Behind the connector plate of a robot's base, a 24 mm bundle of wires has to be clamped before it fans out to the plugs. The bracket carries the clamp on the plate's inner side, so that both are wired outside the base and go in together.

Taking the midpoint between the plate's two M6 threads as datum, the threads lie 14 mm to each side. The clamp's seat is a plane square to the plate, 20 mm from the line of the threads, and looks away from them. Its two M6 screws come through from behind, 135 mm from the plate and 19 mm to each side. The clamp's foot is 52 wide and 26 long, and the bundle runs straight away from the plate. It should take a 100 N tug sideways. Indoor air with some damp; 300 a year.

Two faces at a right angle make this a simple angle: one laser-cut blank of 3 mm S235 and one bend, with a 3 mm inside radius.

The leg is 150 mm tall, so the clamp's foot, which ends at 148, is fully backed. It is 56 mm wide for the 52 mm clamp and leaves 9 mm from each clamp screw's centre to the edge. The foot is 32 mm deep with its two holes 20 mm from the leg's face.

A 100 N tug at 135 mm bends the leg near its root with about 13 N m. Across 56 x 3 mm that is some 155 MPa, under the steel's 235. At 2 mm thick it would be about 350 and the leg would stay bent.

All four holes are 6.6 mm. Zinc plating keeps off rust from damp air.

The part in build123d (millimetres):

```python
"""Base bracket. Its foot lies on XY, against the plate, and Z points away from the plate.
The clamp's seat is on x = 0, and the midpoint between the plate's threads is at x = -20, y = 0."""

from collections import namedtuple
from build123d import *

Thread = namedtuple("Thread", "pitch core clear head sink socket")
METRIC = {3: Thread(0.5, 2.5, 3.4, 5.5, 6.5, 2.5), 4: Thread(0.7, 3.3, 4.5, 7, 8, 3), 5: Thread(0.8, 4.2, 5.5, 8.5, 10, 4),
          6: Thread(1, 5, 6.6, 10, 11, 5), 8: Thread(1.25, 6.8, 9, 13, 15, 6), 10: Thread(1.5, 8.5, 11, 16, 18, 8),
          12: Thread(1.75, 10.2, 13.5, 18, 20, 10), 14: Thread(2, 12, 15.5, 21, 24, 12), 16: Thread(2, 14, 17.5, 24, 26, 14),
          20: Thread(2.5, 17.5, 22, 30, 40, 17)}
WAYS = {"+X": (1, 0, 0), "-X": (-1, 0, 0), "+Y": (0, 1, 0), "-Y": (0, -1, 0), "+Z": (0, 0, 1), "-Z": (0, 0, -1)}


def facing(way, x=0, y=0, z=0):
    """A place whose own Z looks that way."""
    return Plane((x, y, z), x_dir=(0, 1, 0) if way[1] == "X" else (1, 0, 0), z_dir=WAYS[way]).location


def spun(angle):
    return Rot(0, 0, angle)


def outline(points, radius=0):
    """A polygon on XY, its corners rounded by radius or by their own third number."""
    with BuildSketch() as shape:
        with BuildLine():
            Polyline([p[:2] for p in points], close=True)
        make_face()
        for x, y, *own in points:
            if own or radius:
                fillet(shape.vertices().sort_by_distance((x, y, 0))[0], own[0] if own else radius)
    return shape.sketch


CLAMP_SCREWS = ((0, 19), (0, -19))
BRACKET_SCREWS = ((-20, 14), (-20, -14))
SHEET_T = 3
BEND_R = 3
FITTING_D = 16
Angle = namedtuple("Angle", "foot leg y0 y1 screws clamps skew")
BASE_ANGLE = Angle(32, 150, -28, 28, BRACKET_SCREWS, [(0, 135)], 90)
SERVICE_HOLES, SERVICE_HOLE_D = ((34, 23), (34, 53)), FITTING_D + 0.4


def clamps_on(angle):
    return [facing("+X", 0, *spot) * spun(angle.skew) for spot in angle.clamps]


angle = BASE_ANGLE

with BuildPart() as bracket:
    with BuildSketch(facing("-Y", y=angle.y1)):
        add(outline([(-angle.foot, 0), (0, 0, BEND_R + SHEET_T), (0, angle.leg), (-SHEET_T, angle.leg), (-SHEET_T, SHEET_T, BEND_R), (-angle.foot, SHEET_T)]))
    extrude(amount=angle.y1 - angle.y0)
    with Locations(*angle.screws):
        Hole(METRIC[6].clear / 2)
    if angle.clamps:
        with Locations(clamps_on(angle)), Locations(*CLAMP_SCREWS):
            Hole(METRIC[6].clear / 2)
    else:
        with Locations(facing("+X")), Locations(*SERVICE_HOLES):
            Hole(SERVICE_HOLE_D / 2)

result = bracket.part
```
